When a drone's arm folds through 133°, a 14 mm cable loom and a 12 mm hose have to bend round its hinge without kinking or rubbing on metal. This part leads them and turns with the arm.

It sits on the hinge's knuckle, which is 30 mm high and rounded to 14 mm about the pin. The pin's axis is the datum. The arm's end face lies in one plane with it. On the loom's side the knuckle has a flat flank, which runs from 13 mm beside the axis, at that face, to 8 mm beside it at the knuckle's far side; the corners there are rounded by 5 and 10 mm. On the side away from the arm, 14 mm from the axis, the knuckle has an M3 thread at mid-height. The fork round the knuckle is 34 mm high inside, and its nearest wall stands 43.9 mm from the axis. Dust and crop chemicals get in. With four hinges on each aircraft, 1,600 are needed a year.

The bend should be as wide as the fork allows. With a 14 mm loom and a wall at 43.9 mm, the drum can have a radius of 29 mm and leave 0.9 mm. The loom's centre then bends at 36 mm, and the hose's at 35 mm. A plain hose of 12 mm with a 9 mm bore collapses at about 34 mm, which leaves no real margin against a kink, so the hose must be one that its maker rates for a 35 mm bend at its centre.

Acetal slides well against a sheath and stands up to wet dirt. I injection-mould a half drum, as high as the knuckle, whose inside follows the knuckle and keeps it from turning. The rim is 2.2 mm thick and stands on two radial webs and two end walls. Round the knuckle the wall grows to 4.2 mm at the flank and about 4.5 mm at the corners of the screw's seat. Acetal can sink there, but loom and hose don't touch those faces. Edges where the loom leaves are rounded by 1 mm.

The mould parts at mid-height with 0.6° of draft each way. The screw lies across that pull, so its holes are drilled afterwards: 3.4 mm through a 3 mm seat, and 6.5 mm in the rim to let the head pass.

The part in CadQuery (millimetres):

```python
"""Loom guide. A half drum that sits on the knuckle and turns with the arm. Loom and hose wrap it as the arm folds, and touch no metal. The pin's axis runs along Z at X 0, Y 38, with Z 0 at mid-height; the arm points to +X."""

import math
import cadquery as cq

PIN_Y = 38
KNUCKLE_R = 14
KNUCKLE_HALF = 15
GUIDE_R, GUIDE_WALL, GUIDE_SEAT = 29, 2.2, 3  # folded, loom and hose lie round this guide at a radius of 36 and 35
CLEAR = {3: 3.4, 4: 4.5, 5: 5.5, 6: 6.6, 8: 8.5}
DRAFT = 0.6


def rounded(points):
    """A closed wire through the points, with an arc at each point that has a radius as its third number."""
    wire = cq.Wire.makePolygon([cq.Vector(p[0], p[1], 0) for p in points], close=True)
    for p in points:
        if len(p) == 3:
            corner = cq.Workplane(obj=wire).vertices(cq.NearestToPointSelector((p[0], p[1], 0)))
            wire = wire.fillet2D(p[2], corner.vals())
    return wire


KNUCKLE = [(0, 0), (0, 25, 5), (-KNUCKLE_R, PIN_Y - 8, 10), (-KNUCKLE_R, PIN_Y + KNUCKLE_R, KNUCKLE_R)]

drum = (
    cq.Sketch()
    .push([(0, PIN_Y)])
    .circle(GUIDE_R)
    .reset()
    .push([(GUIDE_R - 0.5, PIN_Y)])
    .rect(2 * GUIDE_R, 2 * PIN_Y, mode="s")
    .reset()
    .face(rounded([(5, 0), (5, PIN_Y + KNUCKLE_R), *KNUCKLE[::-1]]), mode="s")
    .vertices(">X")
    .fillet(1)
    .reset()
)

# The windows are drawn about the pin at their wide end, and narrow towards mid-height
flare = KNUCKLE_HALF * math.tan(math.radians(DRAFT))
seat = KNUCKLE_R + GUIDE_SEAT
windows = (
    cq.Sketch()
    .circle(GUIDE_R - GUIDE_WALL + flare)
    .circle(seat - 0.5 - flare, mode="s")
    .rect(2 * GUIDE_R, GUIDE_WALL - 2 * flare, angle=150, mode="s")
    .rect(2 * GUIDE_R, GUIDE_WALL - 2 * flare, angle=210, mode="s")
    .rect(2 * (seat - flare), 2 * (9 - flare), mode="s")
    .push([(GUIDE_R - 0.5 - GUIDE_WALL + flare, 0)])
    .rect(2 * GUIDE_R, 2 * PIN_Y, mode="s")
    .reset()
)
window_cut = (
    cq.Workplane("XY", origin=(0, PIN_Y, -KNUCKLE_HALF))
    .placeSketch(windows)
    .extrude(KNUCKLE_HALF, taper=DRAFT)
    .mirror("XY")
)

guide = (
    cq.Workplane("XY")
    .placeSketch(drum)
    .extrude(KNUCKLE_HALF, taper=DRAFT)
    .cut(window_cut)
    .mirror("XY", union=True)
)

# Screw hole through the seat, and the driver's way in through the outer wall
for x, d, depth in ((-GUIDE_R, 6.5, GUIDE_WALL + 1), (-seat, CLEAR[3], GUIDE_SEAT + 1)):
    guide = guide.cut(cq.Workplane("YZ", origin=(x - 0.5, PIN_Y, 0)).circle(d / 2).extrude(depth + 0.5))

result = guide
```
